Inside the mast of a small robot arm, a screw moves a brass nut, tapped M5 x 0.8 and 9 mm long, and must hold it with the motor off. Positions are along the screw from the mast's pivot. The nut's centre travels from 20.1 to 40.1 mm, and the screw must stay beyond 15 mm. Two 6 x 13 x 3.5 bearings sit at 47.5 to 51 and 53 to 56.5 mm, their outer rings held by shoulders at 47.5 and 56.5. The motor's face is at 58 mm; its shaft, 2.98 mm thick and 8 long, has a cross hole for a 1 mm pin, 6 mm from the face, and gives 0.115 N m. Thrust is 220 N either way; rails take the nut's side load. Quantity: 100,000 a year.

Thread, bearing seats and motor coupling fit in one turned piece, 41 mm long. Free-cutting steel suits the lathe, and against a slow brass nut it needs no hardening.

The thread runs from 15.5 to 45.5 mm and covers the whole nut at both ends of its travel. Its lead angle of 3.3 degrees is far below the friction angle, so it locks itself. A 3.8 mm neck lets the threading tool run out; 220 N there makes 19 MPa.

A 7.5 mm collar, 2 mm wide, stands between the bearings and passes thrust to one or the other. The journals are 6.006 mm for a light press fit.

A 3 mm bore, 7 mm deep, takes the motor's shaft, and a 1 mm pin through the collar drives it. At 0.115 N m the pin shears with 39 N on each side, or 49 MPa. A centre hole steadies the free end while the thread is cut.

The model, in CadQuery:

```python
"""Lead screw."""

import math
import cadquery as cq

LEAD_IN = 0.3
SHAFT_D = 3  # round bore for the motor's shaft
CROSS_PIN = 1
JOURNAL = 6.006
SCREW_PIN = 52
SCREW_D = 5
SCREW_BORE = 7
SCREW_STEPS = [(SCREW_D, 15.5, 45.5), (3.8, 45.5, 47.5), (JOURNAL, 47.5, 51), (7.5, 51, 53), (JOURNAL, 53, 56.5)]


def lean(height, draft):
    return abs(height) * math.tan(math.radians(draft))


def stepped(*steps):
    """A shaft about z from steps (diameter, from, to), with both ends chamfered for lead-in."""
    points = [p for d, a, b in steps for p in ((d / 2, a), (d / 2, b))]
    return (
        cq.Workplane("XZ")
        .polyline([(0, steps[0][1]), *points, (0, steps[-1][2])])
        .close()
        .revolve(360, (0, 0, 0), (0, 1, 0))
        .faces("<Z or >Z")
        .edges()
        .chamfer(LEAD_IN)
    )


def cross_hole(z, d=CROSS_PIN - 0.01):
    return cq.Workplane("YZ", origin=(0, 0, z)).circle(d / 2).extrude(5, both=True)


screw = stepped(*SCREW_STEPS).faces(">Z").workplane(origin=(0, 0, 0)).hole(SHAFT_D, SCREW_BORE)
screw = screw.cut(cross_hole(SCREW_PIN))
centre_hole = cq.Solid.makeCone(1.73 / 2, 1.73 / 2 - lean(1.45, 30), 1.45, cq.Vector(0, 0, SCREW_STEPS[0][1]))
screw = screw.cut(cq.Workplane(obj=centre_hole))

result = screw
```
